Each end of a transformer's litz primary is pressed into a flat palm of bare strands, 14 × 2 mm with 0.5 mm corners, and needs a hard shell so that it can be screwed to a circuit board's terminal post and carry 135 A at 60 kHz. From the axis of the post's M5 screw, the palm runs 8 mm to its end, and 8 mm the other way before it thickens to 4.5 mm, the post's flat top is 11.3 mm square, the washer above is 15 mm across, and the winding's other end is screwed down in the same way 19 mm to the side. The joint sits in the sealed case of an inverter that travels in vans, and 240,000 are needed a year.

Under a bare screw the strands would spread and the joint would loosen. A closed flat tube holds them in on all sides, and it is crimped hot on the palm.

It is copper, because the current passes through its wall into the post, and it is tinned to keep the contact faces from oxidising. The post's top less a 5.5 mm hole gives 11.3² − 24 = 104 mm² of contact, so 135 / 104 = 1.3 A/mm².

Once crimped, the bore is the palm's 14 × 2 mm. With walls of 1 mm the outside is 16 × 4 mm, which leaves 3 mm to the ferrule beside it. The length of 16 mm covers the flat of the palm, and the 15 mm washer lies within the outline. One 5.5 mm hole through both walls and the palm between them passes the M5 screw. The section is constant, so the part is simply sawn from flat tube, and it is drilled together with the palm after the crimp.

The program draws the ferrule as it is after the crimp and the drilling. A tube sawn to these sizes would have no play on the palm: it wouldn't slip on, and would leave the crimp nothing to close. So the flat tube has a bore of 14.3 × 2.3 mm with the same 1 mm walls, and is sawn 15.5 mm long. The crimp closes it to the drawn section, which has 34.3 mm² of copper instead of 35.5 mm², and so draws it out to 15.5 × 35.5 / 34.3 = 16 mm.

CAD program (CadQuery, mm):

```python
"""Primary ferrule. A flat tube that is hot-crimped on a tail's palm, whose strands are burnt bare and pressed solid; its post's screw is the origin."""

import cadquery as cq

CLEAR = {3: 3.4, 4: 4.5, 5: 5.5, 6: 6.6, 8: 9, 10: 11}
TAIL_W = 14
PALM_T = 2
PALM_R = 0.5
FERRULE_L, FERRULE_WALL = 16, 1  # as crimped; sawn 15.5 long from flat tube with a bore of 14.3 x 2.3
FERRULE_HIGH = PALM_T + 2 * FERRULE_WALL


def bar(width, height, r):
    """A rounded rectangular bar along y, as long as the ferrule."""
    return (
        cq.Workplane("XZ", origin=(0, 0, FERRULE_HIGH / 2))
        .rect(width, height)
        .extrude(FERRULE_L / 2, both=True)
        .edges("|Y")
        .fillet(r)
    )


screw_hole = cq.Workplane("XY").circle(CLEAR[5] / 2).extrude(FERRULE_HIGH)

ferrule = (
    bar(TAIL_W + 2 * FERRULE_WALL, FERRULE_HIGH, PALM_R + FERRULE_WALL)
    .cut(bar(TAIL_W, PALM_T, PALM_R))
    .cut(screw_hole)
)

result = ferrule
```
